A servo has to sit inside the left fin of a drone, reached through a 50.6 mm square window in a 0.9 mm skin. The fin is about 21 mm thick there and its skin is curved. A flat cover, 50 mm square and 1 mm thick, closes the window flush, with 2.2 mm screws on a 42 mm square.

From the servo's output, the window's centre is 7 mm forward and 15 mm along the hinge direction. The servo's case is 30 x 32 x 10 mm, centred 7 mm forward and 20 mm along, with its middle plane 6.5 mm under the cover's face. Its lugs are 1.6 mm thick, with holes 37 mm apart fore and aft. A 28 mm arm swings 50° each way through the cover, and a plug leaves the case's rear side. Peak torque is 1.5 N·m. The servo must be replaceable in the field. 150 a year.

One piece must fit a curved skin outside and a square servo inside, which is easy in sintered PA12 and costly to cut.

A 58 mm square rim, shaped to the skin's inside, gives a bonded lap of 3.7 mm round the window. Within it a 49.6 mm block fills the window up to the cover's underside. On a seat parallel to the fin's chord plane the cover would be flush only at the skin's crest: the skin falls away behind it, and the cover's aft edge would stand 1.7 mm proud. So the cover's seat, the pocket and the lug seats tilt together by 1.7°, which takes the aft edge 1.5 mm inward and brings the flat cover within 0.7 mm of the curved skin. The tilt also brings the arm's eye 0.6 mm nearer the rudder, and the rod is screwed that much shorter. The rim keeps its shape under the skin, but inside the window, where it would stand up to 0.5 mm above the tilted seat, it is cut down to it. The block is 13.5 mm deep and stays clear of the far skin.

The servo drops into a 30.6 x 32.6 mm pocket from outside, and its lugs rest on 7.2 mm of nylon. The peak torque loads them with 1.5 / 0.037 = 41 N each, which the tapping screws hold in 1.7 mm pilots. A slot lets the arm swing. At 50° the arm, 3.56 mm to each side of its middle there, reaches 5.5 x tan 50° + 3.56 / cos 50° = 12.1 mm aft of the output at the block's face; a slot that ended at 11 mm would stop it at about 46°. So the slot reaches 13 mm aft over a width of 5 mm, centred on the arm; a wider cut would come too near a cover screw. At the cover's outer face the arm reaches 6.5 x tan 50° + 3.49 / cos 50° = 13.2 mm, and the cover's designer is asked for a slot 28 mm long there in place of 26 mm. A 9 mm channel takes the plug. With rod, cover and screws off, the servo lifts away and the frame stays bonded in the fin.

The part in CadQuery (millimetres):

```python
"""Rudder servo frame left. The origin is the servo's output: x runs aft along the cover, y along the hinge and z into the fin, so the cover is at the bottom."""

import math
import cadquery as cq

SKIN = 0.9
BOND = 0.15
PILOT = {2.2: 1.7, 2.9: 2.2}

NOSE_RADIUS = 0.016  # the least, as a share of the chord
CREST = (0.33, 0.057, 0.11)  # place and height as shares of the chord, and the slope of the straight wedge behind
WEDGE, FLAP = 55, 38  # FLAP is the chord of the control surface
TAIL_CHORD = 178
FIN_ROOT, FIN_SWEEP, FIN_SPAN = 197, 105, 200
RUDDER_HORN = 104
SERVO_CASE, SERVO_CASE_AT, SERVO_LUGS, LUG = (30, 32, 10), (-7, 20), 37, 1.6  # a 10 mm wing servo
COVER, COVER_AT, COVER_SHEET, COVER_SCREWS = 50, (-7, 15), 1, 42
SHORT_LINK = 57
TAIL_COVER = 10.6
COVER_TILT = 1.7  # degrees, aft edge inward, as the skin falls away
SERVO_DEPTH = COVER_SHEET + 0.5 + SERVO_CASE[2] / 2
TRAILING_SWEEP = math.atan2(FIN_SWEEP + TAIL_CHORD - FIN_ROOT, FIN_SPAN)


def edge_and_chord(y):
    return FIN_SWEEP * y / FIN_SPAN, FIN_ROOT + (TAIL_CHORD - FIN_ROOT) * y / FIN_SPAN


def foil_side(y, wall):
    """The lower half of the fin's section at y, from the chord plane down to a wall inside the skin."""
    edge, chord = edge_and_chord(y)
    place, height, slope = CREST
    crest, high, slope, wedge = place * chord, height * chord, slope * math.cos(TRAILING_SWEEP), chord - WEDGE
    foot, run = SKIN + slope * WEDGE, wedge - crest
    front = cq.Edge.makeBezier([
        cq.Vector(0, 0),
        cq.Vector(0, 0.52 * high),
        cq.Vector(min(0.4 * crest, 0.4 * high ** 2 / (NOSE_RADIUS * chord)), high),
        cq.Vector(crest, high),
    ])
    back = cq.Edge.makeBezier([
        cq.Vector(crest, high),
        cq.Vector(crest + 0.35 * run, high),
        cq.Vector(wedge - 0.3 * run, foot + 0.3 * run * slope),
        cq.Vector(wedge, foot),
    ])
    spots = [(front, (k / 10) ** 2) for k in range(10)] + [(back, k / 8) for k in range(9)]
    points = []
    for e, t in spots:
        p, way = e.positionAt(t), e.tangentAt(t)
        points.append((edge + p.x + wall * way.y, -(p.y - wall * way.x)))
    steps = [place * t if e is front else place + (0.72 - place) * t for e, t in spots]
    pace = back.Length() / (0.72 - place) / math.hypot(1, slope)
    ways = [(0, -front.Length() / place), (pace, slope * pace)]
    tail = edge + chord - max(wall, (wall * math.hypot(1, slope) - SKIN) / slope)
    return (
        cq.Workplane("XZ", origin=(0, y, 0))
        .spline(points, tangents=ways, parameters=steps, scale=False)
        .lineTo(tail, 0)
        .close()
        .val()
    )


def slab(x0, x1, y0, y1, z0, z1):
    return cq.Workplane("XY", origin=(x0, y0, z0)).box(x1 - x0, y1 - y0, z1 - z0, centered=False)


def block(at, length, width, z0, z1):
    """A block centred on a point, between two heights."""
    return cq.Workplane("XY", origin=(*at, z0)).box(length, width, z1 - z0, centered=(True, True, False))


SERVO_SCREWS = [(SERVO_CASE_AT[0] + s * SERVO_LUGS / 2, SERVO_CASE_AT[1]) for s in (-1, 1)]
COVER_HOLES = [
    (COVER_AT[0] + a * COVER_SCREWS / 2, COVER_AT[1] + b * COVER_SCREWS / 2) for a in (-1, 1) for b in (-1, 1)
]
SERVO_SOCKET = (SERVO_CASE_AT[0] + SERVO_CASE[0] / 2, SERVO_CASE_AT[1] + 8, 0)

# The control's frame lies in the chord plane at the horn: y along the hinge, x aft
frame = cq.Location(
    cq.Vector(sum(edge_and_chord(RUDDER_HORN)) - FLAP / math.cos(TRAILING_SWEEP), RUDDER_HORN, 0),
    cq.Vector(0, 0, 1),
    -math.degrees(TRAILING_SWEEP),
)
# The height of the cover's front edge sets the servo's depth, and servo and cover tilt about that edge
front = cq.Location(cq.Vector(COVER_AT[0] - COVER / 2, 0, -SERVO_DEPTH))
tilt = cq.Location(cq.Vector(0, 0, 0), cq.Vector(0, 1, 0), -COVER_TILT)
servo = cq.Location(cq.Vector(-SHORT_LINK, 0, SERVO_DEPTH - TAIL_COVER)) * front * tilt * front.inverse

seat_z, top = COVER_SHEET - SERVO_DEPTH, 8
fin = cq.Solid.makeLoft([foil_side(y, SKIN + BOND) for y in (0, FIN_SPAN)], True)
room = cq.Workplane(obj=fin.moved((frame * servo).inverse))

holder = (
    block(COVER_AT, COVER + 8, COVER + 8, seat_z - 1, -1)  # 1 mm past the seat, for the skin bulges beyond it
    .edges("|Z")
    .fillet(5)
    .intersect(room)
    # inside the window the rim is cut down to the seat
    .cut(block(COVER_AT, COVER + 0.6, COVER + 0.6, seat_z - 3, seat_z))
    .union(block(COVER_AT, COVER - 0.4, COVER - 0.4, seat_z, top).edges("|Z").fillet(3))
)

pocket = (
    block(SERVO_CASE_AT, SERVO_CASE[0] + 0.6, SERVO_CASE[1] + 0.6, -12, 12)
    .union(slab(-22, 11, -5, 4, -12, 12))
    .union(slab(0, 13, -2.5, 2.5, -12, 12))  # for the arm at 50 degrees, clear of the cover screw
    .union(slab(0, 15, SERVO_SOCKET[1] - 4.5, SERVO_SOCKET[1] + 4.5, -12, 12))
)

holder = (
    holder.cut(pocket)
    .cut(block(SERVO_CASE_AT, SERVO_LUGS + 6.6, 8, LUG / 2 - 12, LUG / 2))
    .cut(slab(0, 30, SERVO_SOCKET[1] - 4.5, SERVO_SOCKET[1] + 4.5, -3, 12))
    .copyWorkplane(cq.Workplane("XY", origin=(0, 0, top)))
    .pushPoints(SERVO_SCREWS + COVER_HOLES)
    .hole(PILOT[2.2])
)

result = holder
```
